- Close a service opening in a robot's base and carry the encoder backup battery and its circuit board on the inner face, so that both come out together.
- Origin at the centre of the opening, which is 80 wide and 70 high. Around it lies a milled recess of 106 x 90 with R11 corners.
- The recess has M4 threads at (±46, ±24). A 1 mm rubber gasket lies under the part.
- Battery holder, 38 wide and 58 high, centred at (-18, 0): two M3 screws at (-18, ±15).
- Board, 32 wide and 62 high, centred at (21, 0): four M3 male standoffs at (9, ±27) and (33, ±27).
- Workshop dust and splashes outside, IP54. The load is under 200 g, shaken by the robot's motion.
- Yearly need: 300.

Six small threads and an even pressure on the gasket decide this part. It is a 4 mm plate of S235: the thickness gives each M3 thread eight turns and keeps the plate stiff over the 92 mm between its left and right screws.

The outline is 104 x 88 with R10 corners, 1 mm inside the recess all round. It overlaps the opening by 12 mm at the sides, where the 4.5 mm screw holes sit, and by 9 mm above and below.

The M3 holes are tapped right through, because a blind hole would leave too little thread in 4 mm. Screws and standoffs are set in them with thread sealant, so they do not leak. The plate is laser cut, then drilled and tapped in a jig, tumbled and powder coated. Plugs keep the powder out of the six M3 threads, as a coat on their flanks would jam the screws.

The model, in build123d:

```python
"""Battery cover."""

import math
from typing import NamedTuple
from build123d import *

class Holes(NamedTuple):
    """Like holes that start at one level. kind: drill, tap, tap through, ream or dowel (reamed blind). sink: (d, height) cleared above. fine: a fine pitch."""
    side: str
    level: float
    spots: list
    d: float
    depth: float
    kind: str = "drill"
    sink: tuple = ()
    fine: float = 0

    @property
    def pitch(self):
        return self.fine or PITCH[self.d]

    @property
    def tap_drill(self):
        return round(self.d - self.pitch + 0.01, 1)

    @property
    def ream_drill(self):
        return round(self.d - 0.2, 1)


def polar(r, degrees, centre=(0, 0)):
    return (centre[0] + r * math.cos(math.radians(degrees)), centre[1] + r * math.sin(math.radians(degrees)))


def grid(us, vs):
    return [(u, v) for k, u in enumerate(us) for v in (vs if k % 2 == 0 else vs[::-1])]


def swung(angle, centre, spots):
    """The spots turned by an angle, about a centre."""
    return [(*polar(s[1], angle + 90, polar(s[0], angle, centre)), *s[2:]) for s in spots]


def oblong(u0, u1, v0, v1, r=0):
    return [(u0 + r, v0 + r, r), (u1 - r, v0 + r, r), (u1 - r, v1 - r, r), (u0 + r, v1 - r, r)]


CENTRE = (0, 0)
PITCH = {3: 0.5, 4: 0.7, 5: 0.8, 6: 1, 8: 1.25, 10: 1.5}
CLEAR = {3: 3.4, 4: 4.5, 5: 5.5, 6: 6.6, 8: 9, 10: 11}
BATTERY_COVER_BOLTS = grid((-46, 46), (-24, 24))
BATTERY_COVER = oblong(-52, 52, -44, 44, 10)
PLATE_T = 4
BOARD = (21, 0)
BOARD_BOLTS = grid((-27, 27), (-12, 12))
BATTERY = (-18, 0)
BATTERY_BOLTS = [(-15, 0), (15, 0)]
BATTERY_HOLES = {name: Holes("-Z", 0, swung(90, spot, bolts), 3, PLATE_T, "tap through") for name, spot, bolts in (("holder", BATTERY, BATTERY_BOLTS), ("board", BOARD, BOARD_BOLTS))}


def point(side, spot, level):
    u, v = spot[:2]
    return Vector({"X": (level, u, v), "Y": (u, level, v), "Z": (u, v, level)}[side[-1]])


def sign(side):
    return -1 if side[0] == "-" else 1


def on(side, spot, level, spin=0):
    """The place whose z looks toward that side."""
    return Plane(point(side, spot, level), point(side, (1, 0), 0), point(side, CENTRE, sign(side))).location * Rot(0, 0, spin)


def bends(outline):
    """For each circle of an outline: where the band meets it, its middle, where it leaves, the radius and the angle."""
    headings = []
    for a, b in zip(outline, outline[1:] + outline[:1]):
        headings.append(math.degrees(math.atan2(b[1] - a[1], b[0] - a[0]) - math.asin((b[2] - a[2]) / math.dist(a[:2], b[:2]))))
    found = []
    for (u, v, r), come, go in zip(outline, headings[-1:] + headings[:-1], headings):
        angle = (go - come) % 360 if r > 0 else -((come - go) % 360)
        found.append((*(polar(r, come - 90 + angle * f, (u, v)) for f in (0, 0.5, 1)), r, abs(angle)))
    return found


def band(outline, place):
    turns, edges = bends(outline), []
    for (meet, middle, leave, r, _), following in zip(turns, turns[1:] + turns[:1]):
        if r:
            edges.append(Edge.make_three_point_arc(place(meet), place(middle), place(leave)))
        edges.append(Edge.make_line(place(leave), place(following[0])))
    return Face(Wire(edges))


def sketch(axis, level, outline):
    return band(outline, lambda spot: point(axis, spot, level))


def prism(axis, outline, start, end, mode=Mode.ADD):
    return extrude(sketch(axis, start, outline), abs(end - start), dir=point(axis, CENTRE, end - start).normalized(), mode=mode)


def rods(d, start, end, axis="Z", spots=(CENTRE,), mode=Mode.ADD):
    with Locations(*[on(axis, spot, (start + end) / 2) for spot in spots]):
        Cylinder(d / 2, abs(end - start), mode=mode)


def pierce(d, start, end, axis="Z", spots=(CENTRE,)):
    rods(d, start, end, axis, spots, Mode.SUBTRACT)


def drill(*patterns):
    """Cuts the holes. A blind thread is drilled two pitches deeper."""
    for h in patterns:
        out = sign(h.side)
        pierce(h.d, h.level, h.level - out * h.depth, h.side, h.spots)
        if h.kind == "tap":
            pierce(h.tap_drill, h.level, h.level - out * (h.depth + 2 * h.pitch), h.side, h.spots)
        if h.kind == "dowel":
            pierce(h.ream_drill, h.level, h.level - out * (h.depth + 1), h.side, h.spots)
        if h.sink:
            pierce(h.sink[0], h.level, h.level + out * h.sink[1], h.side, h.spots)


with BuildPart() as cover:
    prism("Z", BATTERY_COVER, 0, PLATE_T)
    pierce(CLEAR[4], 0, PLATE_T, spots=BATTERY_COVER_BOLTS)
    drill(*BATTERY_HOLES.values())

result = cover.part
```
